- Covers the front of a humanoid robot's chest and gives it its shape.
- Datum: front face of the chest plate, middle line; z = 0 at the lower fixing points.
- Chest plate: M3 threads at (y ±34, z 0) and (y ±62, z 174).
- Behind the shell: a computer without a fan, 112 wide and 116 high, centred at z = 88, reaching 44 mm forward and giving off 35 W.
- Shoulders: axes through y = ±188, z = 196, 40 mm behind the datum face, rising 25° outward. Keep 90 mm across clear round each.
- A separate gloss panel is glued into the front. Its corners are at y ±35, ±49, ±40, ±26 and z 206, 182, 147, 104.
- Loads: its own weight and knocks from hands.
- Indoors, in full view. Ten a year.

A double-curved shell with openings on several sides would need a mould with slides. For ten a year I print it in PA12 powder, which needs neither draft nor supports and takes knocks without splintering.

The wall is 4 mm. The shell is 244 mm high and bulges to about 74 mm ahead of the chest plate, so up to about 25 mm of air stands in front of the computer, and less at its upper corners. Large windows on both flanks and one at the belly let its 35 W out, and they lighten the shell.

Two 98 mm round cuts along the shoulder axes leave 4 mm beyond the clearance asked. The front opening follows the panel's outline, and the panel is made 0.25 mm smaller at each side. Its height stays at the full 102 mm, and in an opening just as high a printed and painted panel would jam. So the opening reaches 0.25 mm further up and down, and is 102.5 mm high.

Four 10 mm posts reach back to the chest plate. Each is bored 6.5 mm from the front for the screw's head and the key, down to a 3 mm floor, so the shell comes off from outside with four M3 screws.

CAD program (FreeCAD, mm):

```python
"""Chest shell. x forward, y to the robot's left, z up; the brief's datum lies at x = 40, z = 98."""

import math
import FreeCAD as App
import Part
from FreeCAD import Vector

SHOULDER_Y, SHOULDER_Z, SHOULDER_RISE = 188, 294, 25
CLEAR = {2: 2.4, 2.5: 2.9, 3: 3.4, 4: 4.5, 5: 5.5, 6: 6.6, 8: 9}
FRAME_X = 35
FRAME_T = 5
SHELL_SCREWS = [(y, z) for z, half in ((98, 34), (272, 62)) for y in (-half, half)]
CHEST = [(66, -66, 66, -70, 80, 2.3, 0), (100, -92, 92, -90, 106, 2.3, 0), (150, -108, 108, -95, 114, 2.3, 0), (200, -122, 122, -95, 112, 2.3, 0),
         (255, -130, 130, -90, 100, 2.3, 0), (290, -126, 126, -75, 78, 2.4, 0), (310, -114, 114, -60, 60, 2.6, 0)]
CHEST_WALL = 4
CHEST_WINDOWS = [  # seen at 45 degrees from the front: across, z, corner radius
    [(52, 289, 3), (46, 303, 4), (8, 303, 5), (-2, 287, 3)],
    [(50, 279, 4), (-1, 275, 12), (-27, 244, 20), (-31, 218, 4), (30, 250, 30)],
    [(44, 244, 3), (-31, 205, 4), (-31, 185, 3), (41, 226, 4)],
    [(66, 208, 5), (44, 215, 6), (-17, 178, 5), (-11, 143, 3), (-44, 166, 5), (-56, 130, 6), (-14, 106, 8), (24, 92, 4), (12, 116, 6), (20, 134, 8), (43, 140, 8)],
]
PANEL_EDGE, BELLY_WINDOW = [(35, 304, 5), (49, 280, 10), (40, 245, 40), (26, 202, 6)], [(20, 191, 4), (12, 152, 4)]
PANEL_PLAY = 0.25  # above and below the panel; at its sides the panel itself is made smaller
PANEL_OPENING = [(35, 304 + PANEL_PLAY, 5), *PANEL_EDGE[1:-1], (26, 202 - PANEL_PLAY, 6)]
X = Vector(1, 0, 0)
Y = Vector(0, 1, 0)
Z = Vector(0, 0, 1)


def both_sides(half, across=0):
    """A symmetric outline from one half; across is the coordinate that changes its sign."""
    return half + [tuple(-v if k == across else v for k, v in enumerate(p)) for p in reversed(half)]


def outline(corners, across):
    """An upright face through corners (u, z) or (u, z, radius), with u along across."""
    points = [across * c[0] + Z * c[1] for c in corners]
    ends, arcs = [], []
    for k, corner in enumerate(corners):
        p = points[k]
        radius = corner[2] if len(corner) > 2 else 0
        if not radius:
            ends.append((p, p))
            arcs.append(None)
            continue
        back = (points[k - 1] - p).normalize()
        ahead = (points[(k + 1) % len(points)] - p).normalize()
        half = back.getAngle(ahead) / 2
        reach = radius / math.tan(half)
        start, end = p + back * reach, p + ahead * reach
        middle = p + (back + ahead).normalize() * (radius / math.sin(half) - radius)
        ends.append((start, end))
        arcs.append(Part.Arc(start, middle, end).toShape())
    edges = []
    for k, arc in enumerate(arcs):
        if arc:
            edges.append(arc)
        edges.append(Part.LineSegment(ends[k][1], ends[(k + 1) % len(ends)][0]).toShape())
    return Part.Face(Part.Wire(edges))


def slab(corners, across, along, start, end):
    """Extrudes an upright outline from start to end in the direction along."""
    face = outline(corners, across)
    face.translate(along * start)
    return face.extrude(along * (end - start))


def rods(d, start, end, spots):
    """Cylinders along x at spots (y, z)."""
    return [Part.makeCylinder(d / 2, end - start, Vector(start, y, z), X) for y, z in spots]


def spline(points, way):
    """A cubic curve at even parameters; it starts along way and ends against it."""
    last = len(points) - 1
    inner = [points[0] * 3 + way, *[p * 6 for p in points[1:-1]], points[-1] * 3 + way]
    diagonal = [2.0] + [4.0] * (last - 1) + [2.0]
    for k in range(1, last + 1):
        inner[k] = inner[k] - inner[k - 1] * (1 / diagonal[k - 1])
        diagonal[k] -= 1 / diagonal[k - 1]
    inner[last] = inner[last] * (1 / diagonal[last])
    for k in range(last - 1, -1, -1):
        inner[k] = (inner[k] - inner[k + 1]) * (1 / diagonal[k])
    poles = [points[0], points[0] + way * (1 / 3), *inner[1:-1], points[-1] + way * (1 / 3), points[-1]]
    curve = Part.BSplineCurve()
    curve.buildFromPolesMultsKnots(poles, [4] + [1] * (last - 1) + [4], [float(k) for k in range(last + 1)], False, 3)
    return curve.toShape()


def section(z, y0, y1, x0, x1, fullness, widest):
    """A level outline: an ellipse at fullness 2, nearly square at 6."""
    y, half, edges = (y0 + y1) / 2, (y1 - y0) / 2, []
    for deep in (x1 - widest, x0 - widest):
        turns = [k * math.pi / 400 for k in range(401)]
        rise = [math.sin(t) ** (2 / fullness) if 0 < k < 400 else 0 for k, t in enumerate(turns)]
        fine = [Vector(widest + deep * r, y + half * math.copysign(abs(math.cos(t)) ** (2 / fullness), math.cos(t)), z) for t, r in zip(turns, rise)]
        run = [0]
        for a, b in zip(fine, fine[1:]):
            run.append(run[-1] + (b - a).Length)
        points, i = [fine[0]], 0
        for along in (run[-1] * k / 12 for k in range(1, 12)):
            while run[i + 1] <= along:
                i += 1
            points.append(fine[i] + (fine[i + 1] - fine[i]) * ((along - run[i]) / (run[i + 1] - run[i])))
        points.append(fine[-1])
        edges.append(spline(points, X * math.copysign(run[-1] / 12, deep)))
    return Part.Wire(edges)


def even(rows, count=22):
    """Rows at even steps, on curves through the given ones that never overshoot."""
    steps = [math.hypot(b[0] - a[0], max(abs(v - u) for u, v in zip(a[1:5], b[1:5]))) for a, b in zip(rows, rows[1:])]
    rates = [[(v - u) / h for u, v in zip(a, b)] for a, b, h in zip(rows, rows[1:], steps)]
    slopes = [rates[0], *([2 * p * q / (p + q) if p * q > 0 else 0 for p, q in zip(a, b)] for a, b in zip(rates, rates[1:])), rates[-1]]
    out = []
    for i in range(count):
        s, k = i * sum(steps) / (count - 1), 0
        while k < len(steps) - 1 and s > steps[k]:
            s, k = s - steps[k], k + 1
        t, h = s / steps[k], steps[k]
        weights = (1 + 2 * t) * (1 - t) ** 2, t * t * (3 - 2 * t), t * (1 - t) ** 2 * h, t * t * (t - 1) * h
        out.append([sum(w * v for w, v in zip(weights, values)) for values in zip(rows[k], rows[k + 1], slopes[k], slopes[k + 1])])
    return out


def sculpted(rows, wall=0):
    """A smooth solid through the rows. With a wall, the room inside it."""
    if wall:
        near = [(rows[max(k - 1, 0)], rows[min(k + 1, len(rows) - 1)]) for k in range(len(rows))]
        rows = [[r[0], *(r[i] + wall * math.hypot(1, (b[i] - a[i]) / (b[0] - a[0])) * (1 if i % 2 else -1) for i in range(1, 5)), *r[5:]] for r, (a, b) in zip(rows, near)]
        rows[0][0] -= 1
        rows[-1][0] += 1
    return Part.makeLoft([section(*row) for row in even(rows)], True, False, False, 8)


def clipped_posts(rows, wall, d, start, end, spots):
    """Posts along x that end inside the wall of a sculpted shell."""
    room = sculpted(rows, wall / 2)
    return [post.common(room) for post in rods(d, start, end, spots)]


plate = FRAME_X + FRAME_T
posts = clipped_posts(CHEST, CHEST_WALL, 10, plate, 130, SHELL_SCREWS)

part = sculpted(CHEST).cut(sculpted(CHEST, CHEST_WALL))
part = part.cut(slab([(-120, 50), (24, 50), (24, 124, 30), (6, 220), (22, 320), (-120, 320)], X, Y, -150, 150))
for side in (1, -1):
    shoulder = Part.makeCylinder(98 / 2, 95)
    shoulder.Placement = App.Placement(Vector(0, side * SHOULDER_Y, SHOULDER_Z),
                                       App.Rotation(X, side * (90 + SHOULDER_RISE)) * App.Rotation(Z, 180))
    part = part.cut(shoulder)
    turn = App.Rotation(Z, side * 45)
    for window in CHEST_WINDOWS:
        part = part.cut(slab([(side * u, z, r) for u, z, r in window], turn.multVec(Y), turn.multVec(X), 40, 160))
for window in (PANEL_OPENING, BELLY_WINDOW):
    part = part.cut(slab(both_sides(window), Y, X, 30, 130))
for post in posts:
    part = part.fuse(post)
for hole in rods(CLEAR[3], plate, plate + 3, SHELL_SCREWS) + rods(6.5, plate + 3, 130, SHELL_SCREWS):
    part = part.cut(hole)

result = part.removeSplitter()
Part.show(result)
```
